- Closes the top of a wafer pre-aligner's housing and ties its covers to the frame. 300 a year.
- Datum: column axis, and the shelf as height 0 (mm).
- Housing outline: tangents round four corners, centre and radius: (56, −99.9) 48; (42, −15) 62; (−76, 1) 46; (−67, −51.4) 55.
- A column 63 across turns and slides on the axis. Its flange comes down to 167.
- Upright: top at 158, back face at x −79, M4 threads there at y ±10, height 148; the key comes from −x.
- Covers: top edge 157.6, inner face 3 inside the outline. M3 screws at height 145, at (−55, 44), (32, 44), (−119, −35), (81.2, −137.2), (75, 33.9).
- Keep clear: a drive 83 across on the axis, up to 157; a connector box beyond x 87 and y −52, up to 152.
- A teaching gauge has 3 mm pins at radius 37, at 38° and 186°.
- Clean air, wiped, handled.

The plate has to hold covers from the side, sit on the upright and leave the column free, so I mill it in one piece from 6061 and paint it.

- The plate is 4 thick and lies on the upright at 158.
- A rim 6 wide hangs from it to height 140, just inside the covers, and takes their five M3 threads.
- The rim is cut away over 48 at the back: its inner face would stand 38 from the axis, and the drive reaches 41.5. It also stops short of the connector box, and leaves 32 free on the left for the key.
- A lug 8 thick and 32 wide hangs behind the upright for the two M4 screws.
- The collar's bore is 65, so the column has 1 all round. The collar ends at 165, 2 under the lowered flange.
- Top edges are rounded 2 for wiping; the lower edge and the bore are chamfered 0.3 for hands.

The part in build123d (millimetres):

```python
"""Top plate."""

import math
from build123d import *

RIGHT, LEFT, FRONT, SLANT = 104, 122, 125, 18.5
BACK = 47
R_NEAR, R_BACK, R_FAR, R_LEFT = 48, 62, 46, 55
TOP_Z, TOP_T, TOP_ROUND = 162, 4, 2
COLLAR_D, COLLAR_H, COLLAR_BORE = 84, 3, 65
GAUGE_HOLE_D, GAUGE_HOLE_R, GAUGE_HOLES_AT = 3, 37, (38, 186)  # for the teaching gauge's pins
WALL = 3
RIM_W = 6
TOP_RIM_Z = 140
RIM_GAP_AT, RIM_GAP_Y, RIM_GAP_BACK, RIM_GAP_LEFT = -49, -48, 48, 32  # room for the connector box, the drive and a key
COVER_SCREW_Z = (17, 145)
NEAR_SCREW_AT, BACK_SCREW_AT = -56, 56  # on the end cover's two corners
SIDE_SCREWS_X, SIDE_SCREW_Y = (-55, 32), -35  # at the back and on the left
CEILING_Z = TOP_Z - TOP_T
UPRIGHT_X = (-79, -67)
LUG_T, LUG_W, LUG_SCREWS_Y, LUG_SCREW_Z = 8, 32, (-10, 10), 148  # by which the top plate is screwed to the upright
BREAK = 0.3  # chamfer on milled edges that a hand meets
UP, DOWN = (Align.CENTER, Align.CENTER, Align.MIN), (Align.CENTER, Align.CENTER, Align.MAX)
CLEAR = {2: 2.4, 2.5: 2.9, 3: 3.4, 4: 4.5, 5: 5.5, 6: 6.6}


def polar(r, angle, z=0, about=(0, 0)):
    return (about[0] + r * math.cos(math.radians(angle)), about[1] + r * math.sin(math.radians(angle)), z)


def facing(at, way):
    """A place on a face whose outward normal is way."""
    return Location(Plane(origin=at, z_dir=way))


def span(xs, ys, mode=Mode.ADD):
    """A rectangle between two x and two y."""
    with Locations((sum(xs) / 2, sum(ys) / 2)):
        return Rectangle(abs(xs[1] - xs[0]), abs(ys[1] - ys[0]), mode=mode)


def bore(d, depth):
    Cylinder(d / 2, depth, align=DOWN, mode=Mode.SUBTRACT)


def corner_centre(x, r):
    """Centre of a corner of radius r that is tangent to the slanted front."""
    return (x, -(FRONT - r + x * math.sin(math.radians(SLANT))) / math.cos(math.radians(SLANT)))


NEAR_C, LEFT_C = corner_centre(RIGHT - R_NEAR, R_NEAR), corner_centre(R_LEFT - LEFT, R_LEFT)
BACK_C, FAR_C = (RIGHT - R_BACK, BACK - R_BACK), (R_FAR - LEFT, BACK - R_FAR)
CORNERS = [(NEAR_C, R_NEAR, -90 - SLANT, 0), (BACK_C, R_BACK, 0, 90), (FAR_C, R_FAR, 90, 180), (LEFT_C, R_LEFT, 180, 270 - SLANT)]


def end_screws(z, inset=0):
    return [facing(polar(r - inset, a, z, c), polar(1, a)) for c, r, a in ((NEAR_C, R_NEAR, NEAR_SCREW_AT), (BACK_C, R_BACK, BACK_SCREW_AT))]


def side_screws(z, inset):
    return [*[facing((x, BACK - inset, z), (0, 1, 0)) for x in SIDE_SCREWS_X], facing((inset - LEFT, SIDE_SCREW_Y, z), (-1, 0, 0))]


def plan(inset=0):
    """The housing's outline, moved inward."""
    with BuildSketch() as outline:
        with BuildLine():
            arcs = [CenterArc(centre, r - inset, start, end - start) for centre, r, start, end in CORNERS]
            for a, b in zip(arcs, arcs[1:] + arcs[:1]):
                Line(a @ 1, b @ 0)
        make_face()
    return outline.sketch


def rim(top=False):
    with BuildSketch() as ring:
        add(plan(WALL))
        add(plan(WALL + RIM_W), mode=Mode.SUBTRACT)
        Polygon(NEAR_C, polar(2 * R_NEAR, RIM_GAP_AT, 0, NEAR_C)[:2], (RIGHT + 20, RIM_GAP_Y), (NEAR_C[0], RIM_GAP_Y), align=None, mode=Mode.SUBTRACT)
        if top:
            span((-RIM_GAP_BACK / 2, RIM_GAP_BACK / 2), (0, BACK), Mode.SUBTRACT)
            span((-LEFT, 0), (-RIM_GAP_LEFT / 2, RIM_GAP_LEFT / 2), Mode.SUBTRACT)
    return ring.sketch


LUG_SCREW_PLACES = [facing((UPRIGHT_X[0] - LUG_T, y, LUG_SCREW_Z), (-1, 0, 0)) for y in LUG_SCREWS_Y]

with BuildPart() as top:
    extrude(Plane.XY.offset(CEILING_Z) * plan(), TOP_T)
    chamfer(top.edges().group_by(Axis.Z)[0], BREAK)
    fillet(top.edges().group_by(Axis.Z)[-1], TOP_ROUND)
    with Locations((0, 0, TOP_Z)):
        Cylinder(COLLAR_D / 2, COLLAR_H, align=UP)
    fillet(top.edges().group_by(Axis.Z)[-1], TOP_ROUND)
    with BuildSketch(Plane.XY.offset(TOP_RIM_Z)):
        add(rim(top=True))
        span((UPRIGHT_X[0] - LUG_T, UPRIGHT_X[0]), (-LUG_W / 2, LUG_W / 2))
    extrude(amount=CEILING_Z - TOP_RIM_Z)
    with Locations((0, 0, TOP_Z + COLLAR_H)):
        bore(COLLAR_BORE, COLLAR_H + TOP_T)
    chamfer(top.edges(Select.LAST).group_by(Axis.Z)[-1], BREAK)
    with Locations(*[polar(GAUGE_HOLE_R, a, TOP_Z + COLLAR_H) for a in GAUGE_HOLES_AT]):
        bore(GAUGE_HOLE_D, TOP_T)
    with Locations(*LUG_SCREW_PLACES):
        bore(CLEAR[4], LUG_T)
    with Locations(*end_screws(COVER_SCREW_Z[1], WALL), *side_screws(COVER_SCREW_Z[1], WALL)):
        bore(3, RIM_W + 0.5)  # tapped through

result = top.part
```
